Inside the folded lever socket of a hand jack, something must stop the lever as it is pushed in, and also stop the socket at the top of its swing. Design that stop.

Datum: the plunger pin's axis, x towards the link, z up.
- Socket: inner walls 13 mm apart up to about z 12, then opening at 44° into a round for the lever. Behind the lever the crown is cut away; at x 25 its walls end at about z 34.
- Lever: 25 mm tube with 4 mm wall, axis at z 27. Its end must come to rest at x 19.
- Link: 12 mm thick, pivoting at x 30, z 3.5, with a round end of 9.5 mm radius. Its horn reaches z 25.5 and will be cut to meet your rear face, pressing there with 3.2 kN.

4,000 a year; rain and salt.

A plate set across the socket does both jobs: the lever meets its front, the horn its back. I cut it by laser from 6 mm S355 and weld it in.

Its outline follows the socket's inner walls, so it nests in place and can be welded along both sides. The lever needs the front clear, so the welds go on the rear, where the horn lands. At the plate's foot the walls stand only 1.1 mm outside the horn, and a 3 mm fillet there would stop it early. Both side edges therefore have a 3 mm bevel at the rear, milled after the laser, and the welds that fill it are ground flush. The lower edge is at z 15, 2 mm above the link's round end. The upper edge is at z 32, below the point where the socket's walls stop.

The horn then overlaps the plate by 10.5 mm: 3,200/(10.5 x 12) = 25 MPa. Taken as a strip held only at its sides, 30 mm apart, the plate bends to about 190 MPa, little more than half its yield.

The model, in build123d:

```python
"""Stop block. A plate that nests across the socket's round.

Drawn flat: x runs across the socket, y is the datum's z, and z runs towards the link from the front face, which stands at the datum's x 19.
"""

from math import cos, radians, sin, tan
from build123d import *

LEVER_D = 25
SOCKET_T, SOCKET_R, CHEEK_GAP, WAIST_R, WAIST_ANGLE = 5, 12.8, 13, 4, 44
CROWN_R, CROWN_ANGLE = 9, 60
AXIS_H = 27
STOP_T = 6
STOP_Z = 15
STOP_TOP = 32
STOP_BEVEL = 3  # room for the welds, which are ground flush for the horn


def keyhole(outset):
    """The room inside the folded socket, grown by outset: three crown bends and two at the waist, with flats that touch the lever."""
    r, half = SOCKET_R + outset, CHEEK_GAP / 2 + outset
    top, low, waist = radians(CROWN_ANGLE / 2), radians(90 + WAIST_ANGLE), radians(WAIST_ANGLE)
    side = r / cos((low - top) / 2)
    y, z = side * sin((low + top) / 2), AXIS_H + side * cos((low + top) / 2)
    corners = [(half, -AXIS_H), (half, z - (y - half) / tan(waist)), (y, z)]
    with BuildSketch(Plane.YZ) as section:
        Polygon(*corners, (0, AXIS_H + r / cos(top)), *[(-u, v) for u, v in corners[::-1]], align=None)
        fillet(section.vertices().sort_by(Axis.Y)[-3:], CROWN_R + outset)
        fillet(section.vertices().group_by(Axis.Y)[1], WAIST_R + SOCKET_T - outset)
    return section.sketch


with BuildPart() as block:
    with BuildSketch():
        add(Plane.YZ.to_local_coords(keyhole(0)))
    extrude(amount=STOP_T)
    chamfer(block.edges().group_by(Axis.Z)[-1].sort_by(Axis.Y)[1:], STOP_BEVEL)  # before the trim, so that the bevels run out through both ends
    with Locations((0, STOP_Z, 0)):
        Box(2 * LEVER_D, STOP_TOP - STOP_Z, 3 * STOP_T, align=(Align.CENTER, Align.MIN, Align.CENTER), mode=Mode.INTERSECT)

result = block.part
```
